In a robot's wrist, this shaft takes drive from a belt pulley to a bevel gear in a greased housing.

- Datum: the gear pair's crossing point, measured along the shaft.
- Gear: bore 12 mm with a 4 mm keyway, hub 16 mm long, its back at 27.5 mm. A shim of 0.3 to 0.7 mm lies behind it to set the mesh.
- Two ball bearings, 15 x 28 x 7 mm: at 28 to 35 and 65 to 72 mm. The second one's outer ring floats.
- Lip seal for an 18 mm shaft: at 35 to 39 mm.
- Pulley: bore 14 mm with a 5 mm keyway, 16 mm long, from 72 mm outwards.
- Both wheels are held by end screws, M4 at the gear and M5 at the pulley.
- 3.9 N m at peak, about 5,000 rpm.
- 400 a year.

Everything on this shaft should be clamped from its ends against one middle collar. The collar is 18 mm across and 30 mm long. It spaces the bearings and is also the seal's track, which is ground.

Each bearing seat is 6.5 mm long for a 7 mm ring, so the ring stands 0.5 mm proud and the gear's shim or the pulley presses on it, not on a shoulder. The seats are 15.01 mm for a light press. The ends, 11.97 and 13.97 mm, slide into their wheels and stop 0.5 mm short of the hubs' outer faces, so the end screws pull tight.

C45 bar is turned, and two 12 mm keyways are milled. Plain bar is too soft for the seal's track: it has about 20 HRC at most, and a lip at π x 18 x 5,000 / 60,000 = 4.7 m/s needs 55 HRC, or it wears a groove and lets grease out to the belt. So the collar is induction-hardened to at least 55 HRC from 35 to 40 mm, which C45 can reach, and then ground. The bearing seats are ground after the hardening too, as its heat can move them by more than their 0.01 mm of press. The 12 mm end is the weakest: 16 x 3,900 / (π x 12³) = 11.5 MPa before the keyway, which is little. Its keyway floor still leaves 1.6 mm over the M4 thread.

The model, in build123d:

```python
"""Cross shaft."""

import math
from typing import NamedTuple
from build123d import *

FRONT = (1, 0, 0)
NEAR = (0, 1, 0)
UP = (0, 0, 1)
DOWN = (0, 0, -1)
ORIGIN = (0, 0, 0)
STOCK = 3  # on the machined faces of castings
LEAD_IN = 0.8
BREAK = 0.5  # chamfer of turned edges
SLIP = 0.03  # off a spigot that is pushed in by hand
SNUG = 0.01
RING_SQUEEZED = 0.78
PITCH = {3: 0.5, 4: 0.7, 5: 0.8, 6: 1, 8: 1.25, 10: 1.5, 12: 1.75, 16: 2}
KEYS = {12: (4, 1.8), 14: (5, 2.3), 19: (6, 2.8), 24: (8, 3.3)}  # DIN 6885: width, depth in the hub


def plane(at, way):
    """The plane through at that looks along way."""
    return Plane(at, x_dir=NEAR if way[0] and not way[1] else FRONT, z_dir=way)


def on(at, way, turn=0):
    return plane(at, way).location * Rot(0, 0, turn)


def step(at, way, far):
    return tuple(a + w * far for a, w in zip(at, way))


def polar(r, angle):
    return r * math.cos(math.radians(angle)), r * math.sin(math.radians(angle))


def spots(at, way, places):
    return [tuple(plane(at, way).from_local_coords(p)) for p in places]


def ring(at, way, circle, count):
    """A bolt circle that straddles the plane's x axis."""
    return spots(at, way, [polar(circle / 2, 360 * (k + 0.5) / count) for k in range(count)])


def hull(circles, grow=0.0):
    """The outline stretched round circles (x, y, r), listed anticlockwise."""
    circles = [(x, y, r + grow) for x, y, r in circles]
    if len(circles) == 1:
        return Face(Wire.make_circle(circles[0][2], Plane(circles[0][:2])))
    pairs = list(zip(circles, circles[1:] + circles[:1]))
    normals = [math.degrees(math.atan2(b[1] - a[1], b[0] - a[0]) - math.acos((a[2] - b[2]) / math.dist(a[:2], b[:2]))) for a, b in pairs]
    rim = lambda c, angle: Vector(c[:2]) + Vector(polar(c[2], angle))
    edges = []
    for (a, b), first, last in zip(pairs, normals, normals[1:] + normals[:1]):
        edges.append(Edge.make_line(rim(a, first), rim(b, first)))
        edges.append(Edge.make_three_point_arc(rim(b, first), rim(b, first + (last - first) % 360 / 2), rim(b, last)))
    return Face(Wire(edges))


def oblong(x, y, length, width, r):
    """The corner circles of a rounded rectangle."""
    return [(x + i * (length / 2 - r), y + j * (width / 2 - r), r) for i, j in ((1, 1), (-1, 1), (-1, -1), (1, -1))]


def spun(at, way, points):
    """The solid of a half section (r, along)."""
    section = Face(Wire.make_polygon([(r, 0, z) for r, z in points]))
    return plane(at, way) * Solid.revolve(section, 360, Axis.Z)


class Facing(NamedTuple):
    """A flat face that is milled right across."""
    name: str
    at: tuple
    way: tuple
    size: tuple
    high: float = STOCK + 3


class Seat(NamedTuple):
    """A milled bore or pocket with its floor at at. size, cored: a diameter, or (length, width, corner). A fit has a lead-in; a spigot stands in its middle."""
    name: str
    at: tuple
    way: tuple
    size: float | tuple
    high: float
    cored: float | tuple = 0
    fit: bool = False
    spigot: float = 0
    lead_in: bool = True


class Undercut(NamedTuple):
    """Round recesses behind an edge, from points up by high. The cutter comes in from entries."""
    name: str
    points: list
    way: tuple
    d: float
    high: float
    entries: list


class Seal(NamedTuple):
    """The room of an O-ring under the face at at. The ring lies on its inner wall, is squeezed by 22% and fills 72%."""
    name: str
    at: tuple
    way: tuple
    bore: float
    cord: float

    @property
    def deep(self):
        return round(RING_SQUEEZED * self.cord, 2)

    @property
    def walls(self):
        return self.bore / 2, self.bore / 2 + 1.4 * self.cord

    @property
    def place(self):
        return on(step(self.at, self.way, -self.deep / 2), self.way)


class SpigotSeal(NamedTuple):
    """The groove round a spigot of diameter d, in which an O-ring rides into its bore. The ring is squeezed by 25% and fills 78%."""
    d: float
    z: float
    cord: float = 2

    @property
    def bore(self):
        return round(self.d - 1.5 * self.cord)

    @property
    def walls(self):
        return self.z - 0.675 * self.cord, self.z + 0.675 * self.cord

    @property
    def place(self):
        return Pos(0, 0, self.z)


class BackChamfer(NamedTuple):
    """The lead-in at a bore's far mouth, which is cut through the bore."""
    name: str
    at: tuple
    way: tuple
    d: float


class Holes(NamedTuple):
    """Holes from points into the piece. kind: "drill", "ream" or "tap" (d is then the thread, deep its length). over: cast metal above the mouth. point: it ends in the drill's point."""
    name: str
    points: list
    way: tuple
    d: float
    deep: float
    kind: str = "drill"
    through: bool = False
    over: float = 0
    point: bool = False

    def screws(self, lift=0.0):
        return [on(step(p, self.way, lift), self.way) for p in self.points]


def tapped(name, points, way, m, deep=None, through=False, over=0):
    return Holes(name, points, way, m, deep or 2 * m, "tap", through, over)


def tap_drill(m):
    return round(m - PITCH[m], 1)


def drilled_depth(holes):
    return holes.deep + 2.5 * PITCH[holes.d]


def cutters(cut):
    """The metal that one machined feature takes away."""
    if isinstance(cut, Facing):
        return [plane(cut.at, cut.way) * Pos(-cut.size[0] / 2, -cut.size[1] / 2) * Solid.make_box(*cut.size, cut.high)]
    if isinstance(cut, Undercut):
        return [Solid.make_cylinder(cut.d / 2, cut.high, plane(p, cut.way)) for p in cut.points]
    if isinstance(cut, Seal):
        inner, outer = cut.walls
        return [spun(cut.at, cut.way, [(inner, -cut.deep), (outer, -cut.deep), (outer, BREAK), (inner, BREAK)])]
    if isinstance(cut, BackChamfer):
        return [spun(cut.at, cut.way, [(0, LEAD_IN), (cut.d / 2, LEAD_IN), (cut.d / 2 + LEAD_IN + STOCK, -STOCK), (0, -STOCK)])]
    if isinstance(cut, Seat) and isinstance(cut.size, tuple):
        return [plane(cut.at, cut.way) * Solid.extrude(hull(oblong(0, 0, *cut.size)), (0, 0, cut.high))]
    if isinstance(cut, Seat):
        r, inner = cut.size / 2, cut.spigot / 2
        mouth = [(r, cut.high - LEAD_IN), (r + LEAD_IN, cut.high)] if cut.fit and cut.lead_in else [(r, cut.high)]
        nose = [(inner - BREAK, cut.high), (inner, cut.high - BREAK)] if inner else [(0, cut.high)]
        return [spun(cut.at, cut.way, [(inner, 0), (r, 0), *mouth, *nose])]
    half = [(0, cut.over), (cut.d / 2, cut.over), (cut.d / 2, -cut.deep - 0.5 * cut.through)]
    if cut.kind == "tap" and not cut.through:
        half += [(tap_drill(cut.d) / 2, -cut.deep), (tap_drill(cut.d) / 2, -drilled_depth(cut))]
    return [spun(p, cut.way, half + [(0, half[-1][1] - 0.3 * cut.d * cut.point)]) for p in cut.points]


def machine(*work):
    """Takes the faces and seats off the piece in hand, and then its holes."""
    for name in dict.fromkeys(cut.name for cut in work if not isinstance(cut, Holes)):
        add([solid for cut in work if cut.name == name and not isinstance(cut, Holes) for solid in cutters(cut)], mode=Mode.SUBTRACT)
    if holes := [solid for cut in work if isinstance(cut, Holes) for solid in cutters(cut)]:
        add(holes, mode=Mode.SUBTRACT)


class Turned(NamedTuple):
    """A round piece along z from start: the steps (diameter, length) of its outside and of its bore. nose: a taper (a side, length) at its end."""
    outside: list
    inside: list = ()
    start: float = 0
    edge: float = BREAK
    seal: SpigotSeal = None
    nose: tuple = ()

    @property
    def end(self):
        return self.start + sum(length for _, length in self.outside)

    def contour(self, bore=False):
        """(r, z) from start to end, with each edge broken."""
        steps, out = (self.inside, -1) if bore else (self.outside, 1)
        points, z = [], self.start
        for k, (d, length) in enumerate(steps):
            first, last = (not 0 <= n < len(steps) or (d - steps[n][0]) * out > 2.5 * self.edge for n in (k - 1, k + 1))
            points += [(d / 2 - out * self.edge, z), (d / 2, z + self.edge)] if first else [(d / 2, z)]
            z += length
            points += [(d / 2, z - self.edge), (d / 2 - out * self.edge, z)] if last else [(d / 2, z)]
        if self.nose and not bore:
            points[-2:] = [(d / 2, z - self.nose[1]), (d / 2 - self.nose[0], z)]
        return points


def turn(piece, mode=Mode.ADD):
    bore = piece.contour(True) if piece.inside else [(0, piece.start), (0, piece.end)]
    with BuildSketch(Plane.XZ) as half:
        Polygon(*piece.contour(), *bore[::-1], align=None)
    revolve(half.sketch, Axis.Z, mode=mode)
    if seal := piece.seal:
        add(spun(ORIGIN, UP, [(seal.bore / 2, seal.walls[0]), (seal.d / 2, seal.walls[0]), (seal.d / 2, seal.walls[1]), (seal.bore / 2, seal.walls[1])]), mode=Mode.SUBTRACT)


class Servo(NamedTuple):
    title: str
    frame: float
    length: float
    cap: float  # length of the encoder's cap
    flange: float
    pilot: float
    circle: float
    screw: int
    shaft: int
    shoulder: float
    reach: float
    end_screw: int
    grams: float

    @property
    def stack(self):
        """Where the winding begins and ends, and where the brake ends."""
        room = self.length - self.cap - self.flange
        return -self.flange - 4, -self.flange - round(0.66 * room), self.cap - self.length + 8

    def plug(self, encoder):
        """The mouth of the power plug or of the encoder's; the leads leave toward the flange."""
        size = 0.12 * self.frame + 6
        return (0, self.frame / 2 + size / 2 + 1, (self.cap / 2 if encoder else self.cap + 2 * size) - self.length), size

    @property
    def end_thread(self):
        return tapped("shaft end", [(0, 0, self.reach)], UP, self.end_screw, 2.5 * self.end_screw)


WITH = ", 24 V holding brake, 23-bit absolute encoder, thermistor"
SERVO_400 = Servo("AC servo motor 60 frame 400 W 1.3 Nm 6000 rpm" + WITH, 60, 116, 22, 7, 50, 70, 5, 14, 12, 27.5, 5, 1500)
HUB_LENGTH = 16  # of pulleys and mitre gears
BEARING_6902 = (15, 28, 7)
BOSS_GAP, BOSS_LIP = 0.5, 1.5


class StrainWave(NamedTuple):
    title: str
    d: float
    flange: float
    rear: float
    rear_length: float
    front: float
    case_end: float
    output: float
    length: float
    case_ring: tuple
    output_ring: tuple
    shaft: int
    shoulder: float
    bore: float
    grams: float
    seal: SpigotSeal  # on the pilot that goes into the link
    hub: float = HUB_LENGTH  # of the pulley or gear on its shaft
    boss: float = 0  # round the outer bearing of the input shaft
    input_bearing: tuple = None  # that bearing; its mate lies in the output's hub
    ratio: float = 50

    @property
    def cup(self):
        """Diameter and mouth of the flexspline, and the back of its hub."""
        return self.output - 6, 3 - self.rear_length, self.length - 3 * self.output_ring[2]

    @property
    def output_threads(self):
        circle, count, m = self.output_ring
        return tapped("output", ring((0, 0, self.length), UP, circle, count), UP, m)

    @property
    def input_bearing_z(self):
        return BOSS_GAP + BOSS_LIP - self.shoulder

    @property
    def end_thread(self):
        return tapped("shaft end", [(0, 0, -self.shoulder - self.hub + 0.5)], DOWN, 5 if self.shaft > 12 else 4, 12)


REDUCER_6 = StrainWave("strain wave reducer size 20, 50:1, with crossed-roller bearing and input shaft in two ball bearings", 86, 10, 66, 20, 68, 26, 54, 31, (77, 8, 4), (43, 8, 4), 12, 41, 0, 1100, SpigotSeal(66, -6),
                       HUB_LENGTH, 34, BEARING_6902)
BELT_FLOOR = 60
REDUCER_6_X = 69
PULLEY_Y = BELT_FLOOR + SERVO_400.shoulder
SEAL_6 = (18, 26, 4)
MITRE_BORE = 12
MITRE_SEAT, SHIM = REDUCER_6_X - REDUCER_6.shoulder, 0.5  # a shim behind each gear sets the mesh
MITRE_BACK = MITRE_SEAT - SHIM
CROSS_COLLAR = PULLEY_Y - MITRE_SEAT - 2 * BEARING_6902[2]  # gear and pulley clamp the inner rings against it; the bearing at the pulley floats
CROSS_JOURNAL = (BEARING_6902[0] + SNUG, BEARING_6902[2] - 0.5)
# The collar is induction-hardened to at least 55 HRC from 35 to 40, for the seal's lip; then it and the bearing seats are ground
CROSS_SHAFT = Turned([(MITRE_BORE - SLIP, HUB_LENGTH + SHIM), CROSS_JOURNAL, (SEAL_6[0], CROSS_COLLAR), CROSS_JOURNAL, (SERVO_400.shaft - SLIP, HUB_LENGTH)], start=MITRE_BACK - HUB_LENGTH + 0.5, edge=0.3)
KEY_LENGTH = 12
CROSS_KEYS = [(MITRE_BORE, MITRE_BACK - HUB_LENGTH / 2), (SERVO_400.shaft, PULLEY_Y + HUB_LENGTH / 2)]
CROSS_THREADS = [tapped("gear end", [(0, 0, CROSS_SHAFT.start)], DOWN, 4, 11), tapped("pulley end", [(0, 0, CROSS_SHAFT.end)], UP, 5, 11)]


def key_seat(d):
    """The radius of a keyway's floor."""
    return d / 2 - 0.6 * KEYS[d][0]


CROSS_SHAFT_WORK = [Seat("keyway", (key_seat(d), 0, z), FRONT, (KEYS[d][0], KEY_LENGTH, KEYS[d][0] / 2 - 0.01), d / 2 - key_seat(d)) for d, z in CROSS_KEYS] + CROSS_THREADS
profile = CROSS_SHAFT
work = CROSS_SHAFT_WORK

with BuildPart() as piece:
    turn(profile)
    machine(*work)

result = piece.part
```
